Inside a robot's forearm a hollow shaft carries one wrist motion forward, with a second, 15 mm shaft turning inside it on needle bearings (21 mm outside, 14 mm long).

All positions are from the drive gear's motor-side face. The gear is 13 mm wide with a 30 mm bore. A 30 x 47 x 9 mm ball bearing sits from 141 to 150 mm and is the tube's fixed point. A lip seal for a 32 mm shaft runs from 159.5 to 166.5 mm, and can only be fitted from the wrist's end. Up to the bearing, a 36 mm bore surrounds the tube. At 650 mm begins the wrist's splined socket, 26 mm deep, with 49 teeth of module 0.6; it is plugged on blind, and needs about 2 mm spare at the bottom.

Peak torque 9 N m, 2,900 rpm, reversing. Grease on the gear side, dry beyond the seal. 150 a year.

Torque hardly matters here; the neighbours' bores do. The tube is 30 mm at gear and bearing, 31.9 mm beyond, and 20 mm inside. Between bearing and socket it whirls near 17,000 rpm, six times its speed.

Assembly fixes the order of the steps. Bearing and gear come on from the motor's end, the bearing against the shoulder. The splines are 30.6 mm over their tips, so the seal passes over them and up a cone. Three grooves take retaining rings beside bearing and gear.

Under the gear the bore is opened to 21.5 mm, so that the needle bearing can pass to its seat beyond the key. A normal 3 mm keyseat would leave 1.25 mm of wall; a low key needs 1.9 mm and leaves 2.35.

Quenched and tempered 42CrMo4 tube is reamed, its steps turned, its keyseat milled, its splines hobbed. Only the seal's track is hardened. Grinding the outside comes last.

CAD program (CadQuery, mm):

```python
"""Drive tube, along z toward the wrist. The drive gear's motor-side face, from which the brief measures, is at z = 133."""

import math
import cadquery as cq

RING_FIT = 0.007
PASSED, EASED = 0.01, 0.1  # where a ring only passes, a shaft is under size: g5 under a gear, h11 elsewhere


def polar(r, angle):
    return r * math.cos(math.radians(angle)), r * math.sin(math.radians(angle))


FOREARM = 1016
KEY_W, KEY_LENGTH, KEY_SEAT = 5, 12, 1.9  # DIN 6885-3, for the hollow drive tube
J5_PINION_FACE, J5_GEAR_FACE = 14, 13
SPIRAL_RING, SPIRAL_GROOVE = (29, 33.4, 0.7), 0.8
SPLINE_MODULE, SPLINE_TEETH, SPLINE_DEEP = 0.6, 49, 26
SPLINE_TIP = SPLINE_MODULE * (SPLINE_TEETH + 2)
SPLINE_ROOT = SPLINE_MODULE * (SPLINE_TEETH - 2.5)
SPLINE_ENTRY = 3
SPLINE_NECK = 9
BACKLASH = 0.06  # of the module
TUBE_BEARING = (30, 47, 9)
NEEDLE_BEARING = (15, 21, 14)
HUB_SEAL = (32, 47, 7)
GEAR_Z = {"J4": 148, "J5": 132, "J6": 115.5}
TUBE_GEAR_Z = GEAR_Z["J5"] + J5_PINION_FACE - J5_GEAR_FACE
QUILL_END = -233
SPLINE_SPARE = 2
DRIVE_TUBE_Z = (TUBE_GEAR_Z - 2.5, FOREARM + QUILL_END + SPLINE_DEEP - SPLINE_SPARE)
NEEDLE_DEPTHS = (32, 150)  # from the tube's ends: the first lies past the gear and its key; the shaft's longest span is 510, and whirls at twice its top speed


def from_behind(spots):
    return [(x, -y) for x, y in spots]


def half_tooth(module, teeth, r):
    """Half the angle that a 20 degree involute tooth takes up at radius r, in degrees."""
    involute = lambda a: math.tan(a) - a
    pressure = math.acos(min(1, module * teeth / 2 * math.cos(math.radians(20)) / r))
    return math.degrees((math.pi / 2 - BACKLASH / 2) / teeth + involute(math.radians(20)) - involute(pressure))


def tooth_gaps(module, teeth, z0, z1):
    pitch = module * teeth / 2
    root, past = pitch - 1.25 * module, pitch + 1.1 * module
    flank = [polar(r, half_tooth(module, teeth, r) - 180 / teeth) for r in (root + (past - root) * f for f in (0, 0.1, 0.3, 0.6, 1))]
    back = from_behind(flank[::-1])
    gap = (
        cq.Workplane("XY", origin=(0, 0, z0))
        .moveTo(*flank[0])
        .spline(flank[1:], includeCurrent=True)
        .lineTo(past + module, 0)
        .lineTo(*back[0])
        .spline(back[1:], includeCurrent=True)
        .close()
        .extrude(z1 - z0)
        .val()
    )
    return cq.Workplane("XY").polarArray(0, 180 / teeth, 360, teeth).eachpoint(lambda loc: gap.moved(loc))


HUB_BEARING_Z = 274
HUB_GROOVE_Z = HUB_BEARING_Z + TUBE_BEARING[2]
TUBE_D = TUBE_BEARING[0]
TUBE_BORE = 20
TUBE_KEY = TUBE_GEAR_Z + J5_GEAR_FACE / 2
TUBE_EDGE = 0.3


def needle_seat(end, inward, deep):
    """The bore's (radius, z) corners from an end of the tube to the far side of its needle bearing's seat."""
    seat = (NEEDLE_BEARING[1] - 0.02) / 2  # N6
    relief = (NEEDLE_BEARING[1] + 0.5) / 2
    relief_deep = deep - NEEDLE_BEARING[2] - 1
    slope = math.tan(math.radians(20))
    steps = [
        (relief, 0),
        (relief, relief_deep),
        (seat, relief_deep + (relief - seat) * slope),
        (seat, deep),
        (TUBE_BORE / 2, deep + (seat - TUBE_BORE / 2) * slope),
    ]
    return [(r, end + inward * z) for r, z in steps]


bottom, top = DRIVE_TUBE_Z
spline_start = top - SPLINE_DEEP
gear_r = (TUBE_D - PASSED) / 2
eased_r = (TUBE_D - EASED) / 2
bearing_r = (TUBE_D + RING_FIT) / 2
seal_r = (HUB_SEAL[0] - EASED) / 2
neck_r = (SPLINE_ROOT - 0.1) / 2
tip_r = SPLINE_TIP / 2

DRIVE_TUBE = [
    (gear_r - TUBE_EDGE, bottom),
    (gear_r, bottom + TUBE_EDGE),
    (gear_r, GEAR_Z["J4"]),
    (eased_r, GEAR_Z["J4"] + 1),
    (eased_r, HUB_BEARING_Z - 4),
    (bearing_r, HUB_BEARING_Z - 3),
    (bearing_r, HUB_GROOVE_Z),
    (seal_r - TUBE_EDGE, HUB_GROOVE_Z),
    (seal_r, HUB_GROOVE_Z + TUBE_EDGE),
    (seal_r, spline_start - SPLINE_NECK - 6),
    (neck_r, spline_start - SPLINE_NECK),
    (neck_r, spline_start),
    (tip_r, spline_start + SPLINE_ENTRY),
    (tip_r, top - SPLINE_ENTRY),
    (neck_r, top),
    *needle_seat(top, -1, NEEDLE_DEPTHS[1]),
    *reversed(needle_seat(bottom, 1, NEEDLE_DEPTHS[0])),
]
TUBE_GROOVES = [HUB_BEARING_Z - SPIRAL_GROOVE, TUBE_GEAR_Z + J5_GEAR_FACE, TUBE_GEAR_Z - SPIRAL_GROOVE]

tube = cq.Workplane("XZ").polyline(DRIVE_TUBE).close().revolve(360, (0, 0, 0), (0, 1, 0))

for z in TUBE_GROOVES:
    tube = tube.cut(
        cq.Workplane("XY", origin=(0, 0, z))
        .circle(SPIRAL_RING[0] / 2 + 5)
        .circle(SPIRAL_RING[0] / 2)
        .extrude(SPIRAL_GROOVE)
    )

keyseat = (
    cq.Workplane("YZ", origin=(TUBE_D / 2 - KEY_SEAT, 0, TUBE_KEY))
    .slot2D(KEY_LENGTH, KEY_W, 90)
    .extrude(KEY_SEAT)
)
tube = tube.cut(keyseat)

result = tube.cut(tooth_gaps(SPLINE_MODULE, SPLINE_TEETH, spline_start, top))
```
